- What it does: a finger-turned dial that compresses a spring to set the cutting load of a scribing tool.
- Runs on a fixed vertical sleeve with an M7 x 0.5 outside thread. Datum: the underside of a nut on that sleeve. The thread ends 16 mm below datum.
- The dial's top travels from datum to 8 mm below it.
- Under the dial lies a loose pointer washer, 12 mm across with a 4.3 mm hole, then the spring: 8 mm outside, 10 N/mm. The washer must always bear on the dial, never on the sleeve's end, and its rim must stay visible from the side.
- A scale plate stands 7.1 mm from the axis.
- Behind the dial, a flat wall stands 5.5 mm from the axis and reaches down to 12.5 mm below datum.
- A fixed index line is cut in the front of the plate above the nut, 5.5 mm from the axis. It ends 2 mm above datum.
- Load: 50 N while being turned, 60 N at rest. It must hold its setting.
- Steps of 2 N must be easy to set and count.
- Dry fingers, alcohol wipes. 300 a year.

A setting of 2 N is 0.2 mm of spring, which the 0.5 mm pitch turns into 144° of dial. A full turn is 5 N, so no gearing or finer thread is used. One groove alone would mark only whole turns, and at 144° it would face the wall behind. Five grooves therefore stand 72° apart: from one to the next is 1 N, and every second one is a step of 2 N. Four of them run only 5 mm down from the top, so that the full-length one still marks the turns. The thread's lead angle is only about 1.4°, so friction holds the setting.

The length comes from the sleeve. With the dial fully up, 16 mm of thread hangs below the nut. At 17 mm long the dial still covers the sleeve's end, and the washer touches only the dial. Fully down, 8 mm of thread stays engaged.

The outside is 10 mm: 1 mm inside the washer's rim, which therefore shows, and clear of the scale plate and, by 0.5 mm, of the wall behind. At 50 N, thread and face friction need roughly 13 N at the rim, so the whole length is knurled for grip. All five grooves are 0.2 mm deeper than the knurl, so that they stand out from it.

It is turned from 303 bar, which cuts freely and needs no plating. The thread has a small lead-in at both ends.

The model, in CadQuery:

```python
"""Pressure dial. Origin: on the axis, in the lower face, with z up. The brief's datum lies 17 to 25 mm above it."""

from math import pi
import cadquery as cq

INDEX_R, INDEX_DEEP = 0.75, 0.2  # turns are counted against the fixed line above the dial
BREAK = 0.3  # broken edges
THREAD = 7
THREAD_LEAD = 0.1
LOAD_DIAL_D, LOAD_DIAL_L = 10, 17
MARK_ANGLE, MARKS, MARK_L = 72, 4, 5  # 1 N apart; short, so that the full-length groove still marks the turns
KNURL_PITCH, KNURL_DEEP = 1, 0.2


def index_y(d):
    """The axis of a dial's index line, which faces the front at zero."""
    return KNURL_DEEP + INDEX_DEEP - INDEX_R - d / 2


def make_knurled(blank, d, length):
    knurls = (
        cq.Workplane("XY")
        .polarArray(d / 2, -90, 360, round(pi * d / KNURL_PITCH))
        .polygon(4, 2 * KNURL_DEEP)
        .extrude(length)
    )
    index = cq.Workplane("XY").center(0, index_y(d)).circle(INDEX_R).extrude(length)
    return blank.cut(knurls).cut(index)


dial = (
    cq.Workplane("XY")
    .circle(LOAD_DIAL_D / 2)
    .extrude(LOAD_DIAL_L)
    .edges("%CIRCLE")
    .chamfer(BREAK)
    .faces(">Z")
    .workplane(origin=(0, 0, 0))
    .hole(THREAD)
    .edges(cq.selectors.RadiusNthSelector(0))
    .chamfer(THREAD_LEAD)
)

marks = (
    cq.Workplane("XY", origin=(0, 0, LOAD_DIAL_L - MARK_L))
    .polarArray(-index_y(LOAD_DIAL_D), MARK_ANGLE - 90, MARK_ANGLE, MARKS, fill=False)
    .circle(INDEX_R)
    .extrude(MARK_L)
)

result = make_knurled(dial, LOAD_DIAL_D, LOAD_DIAL_L).cut(marks)
```
